Body of a nitrogen gas spring; heights are from its base.
- Holds 65 cm³ of gas and 8 ml of oil at up to 385 bar, with 2.5 times margin to yield. No welding.
- Outside: 45.2 mm round. Clamp grooves: 1 mm radius centred on the surface at 97.5; square from 4 to 8, root 40 mm. Two M8 screws from below, 20 mm apart.
- Guide: 35.96 mm, from 84.5 to 111.5, its O-ring near 88. It drops 12 mm during assembly.
- Lock ring: 2.2 mm wire on a 36 mm circle at 107.1, thrust 27 kN upward.
- Rod head: 27 mm across, its 23.5 mm foot reaching down to 19.5. The die plate stops at 113.5.
- Side port at 10.5: G1/8, full thread down to 8.5 mm below a 15 mm flat seat. The plug's head, 14 x 4 mm, must clear a 46 mm pocket.
- Behind the plug: an M6 x 0.75 valve with a 4.45 mm nose, 13 mm long, feeding the chamber.
- 8,000 a year.

The tube is one piece: a welded base is ruled out, and a screwed one would need another high-pressure seal. It is turned and bored from quenched and tempered 42CrMo4 bar, then milled, drilled and blackened.

A 38 mm chamber leaves 3.6 mm of wall. At 385 bar the bore sees 227 MPa against about 650 MPa yield, a margin of 2.9. Only the top 28 mm is held to 36 mm H8 for the guide. The 4 mm ramp below leads the O-ring back up after the guide has been pushed down. A 30° ramp under the lock ring groove lets it pass there too.

The port's counterbore reaches 18.75 mm, above the 18.5 mm floor. The chamber's corner therefore slopes at 45° and leaves 3.1 mm of steel; a square corner would break through. That thin spot needs a pressure test. Behind the valve's nose, a 4 mm hole from the floor meets the cross hole.

The part in build123d (millimetres):

```python
"""Tube."""

from math import cos, radians, sin, tan
from build123d import *

DRILL_POINT = 140
BODY_D, BODY_H, BODY_CHAMFER = 45.2, 111.5, 0.8
FLANGE_GROOVE_DEPTH, FLANGE_GROOVE_R = 14, 1  # takes a flange's wire ring
FOOT_GROOVE_Z, FOOT_GROOVE_W, FOOT_GROOVE_D = 4, 4, 40  # takes a foot clamp
BORE_D, MOUTH_D, MOUTH_L = 36, 37.4, 1.5
CHAMBER_D, LAND_L, CHAMBER_RAMP = 38, 28, 4  # the bore widens below the guide
FLOOR_Z, FLOOR_D, FLOOR_R = 18.5, 26, 3  # 3 mm of wall over the port and behind its counterbore
FLOOR_SLOPE = (CHAMBER_D - FLOOR_D) / 2
RISER_D, RISER_Y = 4, 10.5  # joins port and chamber
MOUNT_D, MOUNT_SPAN, MOUNT_L = 8, 20, 10  # 2 x M8 in the base, as on ISO 11901 springs
MOUNT_SINK_D, MOUNT_DRILL_D, MOUNT_DRILL_L = 8.6, 6.8, 12.5
PORT_Z, SEAT_D, SEAT_DEPTH = 10.5, 16.5, 5
SEAT_Y = SEAT_DEPTH - BODY_D / 2
PORT_D = 9.73
PORT_L = 11
PORT_SINK_D = 10
PORT_DRILL_D, PORT_DRILL_L = 8.8, 12.5  # the valve's shoulder seats here
VALVE_D = 6
VALVE_TAP_L = 19
VALVE_SINK_D = 6.2
VALVE_DRILL_D, VALVE_DRILL_L = 5.25, 20.5
VALVE_BORE_D, VALVE_BORE_L, VALVE_LEAD_D = 4.5, 26, 5  # a round lead-in takes the valve's O-ring
PASSAGE_D, PASSAGE_L = 4.3, RISER_Y - SEAT_Y + RISER_D / 2 + 0.5
WIRE_D = 2.2
RING_DEPTH = 4.4
RING_SEAT_R, RING_RAMP = WIRE_D / 2 + 0.02, 30
UP = (Align.CENTER, Align.CENTER, Align.MIN)
DOWN = (Align.CENTER, Align.CENTER, Align.MAX)


def point(d, angle=DRILL_POINT):
    """Length of a drill's point."""
    return d / 2 / tan(radians(angle / 2))


def blind_hole(d, depth):
    Hole(d / 2, depth)
    with Locations((0, 0, -depth)):
        Cone(0, d / 2, point(d), align=DOWN, mode=Mode.SUBTRACT)


def corners(sketch, *places):
    return [sketch.vertices().sort_by_distance((r, z, 0))[0] for r, z in places]


r, bore, chamber, ring_z = BODY_D / 2, BORE_D / 2, CHAMBER_D / 2, BODY_H - RING_DEPTH
ramp = radians(RING_RAMP)
with BuildPart() as tube:
    with BuildSketch(Plane.XZ) as wall:
        Polygon((0, 0), (r, 0), (r, BODY_H), (MOUTH_D / 2, BODY_H), (bore, BODY_H - MOUTH_L), (bore, BODY_H - LAND_L),
                (chamber, BODY_H - LAND_L - CHAMBER_RAMP), (chamber, FLOOR_Z + FLOOR_SLOPE), (FLOOR_D / 2, FLOOR_Z),
                (0, FLOOR_Z), align=None)
        chamfer(corners(wall, (r, 0), (r, BODY_H)), BODY_CHAMFER)
        fillet(corners(wall, (chamber, FLOOR_Z + FLOOR_SLOPE)), FLOOR_R)
        with Locations((r, BODY_H - FLANGE_GROOVE_DEPTH)):
            Circle(FLANGE_GROOVE_R, mode=Mode.SUBTRACT)
        with Locations((FOOT_GROOVE_D / 2, FOOT_GROOVE_Z)):
            Rectangle(r, FOOT_GROOVE_W, align=Align.MIN, mode=Mode.SUBTRACT)
        with Locations((bore, ring_z)):  # lock ring groove; its ramp lets the O-ring pass
            Circle(RING_SEAT_R, mode=Mode.SUBTRACT)
            Polygon((0, 0), (0, -RING_SEAT_R / sin(ramp)), (RING_SEAT_R * cos(ramp), -RING_SEAT_R * sin(ramp)),
                    align=None, mode=Mode.SUBTRACT)
    revolve(axis=Axis.Z)
    with Locations(Plane.XZ.offset(-SEAT_Y) * Pos(0, PORT_Z)):
        Cylinder(SEAT_D / 2, SEAT_DEPTH + 1, align=UP, mode=Mode.SUBTRACT)
        CounterSinkHole(PORT_D / 2, PORT_SINK_D / 2, PORT_L, 90)
        Hole(PORT_DRILL_D / 2, PORT_DRILL_L)
        with Locations((0, 0, -PORT_DRILL_L)):
            CounterSinkHole(VALVE_D / 2, VALVE_SINK_D / 2, VALVE_TAP_L - PORT_DRILL_L, 90)
        blind_hole(VALVE_DRILL_D, VALVE_DRILL_L)
        with Locations((0, 0, -VALVE_DRILL_L)):
            Sphere(VALVE_LEAD_D / 2, mode=Mode.SUBTRACT)
        Hole(VALVE_BORE_D / 2, VALVE_BORE_L)
        blind_hole(PASSAGE_D, PASSAGE_L)
    with Locations((0, RISER_Y, FLOOR_Z)):
        blind_hole(RISER_D, FLOOR_Z - PORT_Z)
    with Locations(Rot(180, 0, 0)), GridLocations(MOUNT_SPAN, 0, 2, 1):
        CounterSinkHole(MOUNT_D / 2, MOUNT_SINK_D / 2, MOUNT_L, 90)
        blind_hole(MOUNT_DRILL_D, MOUNT_DRILL_L)

result = tube.part
```
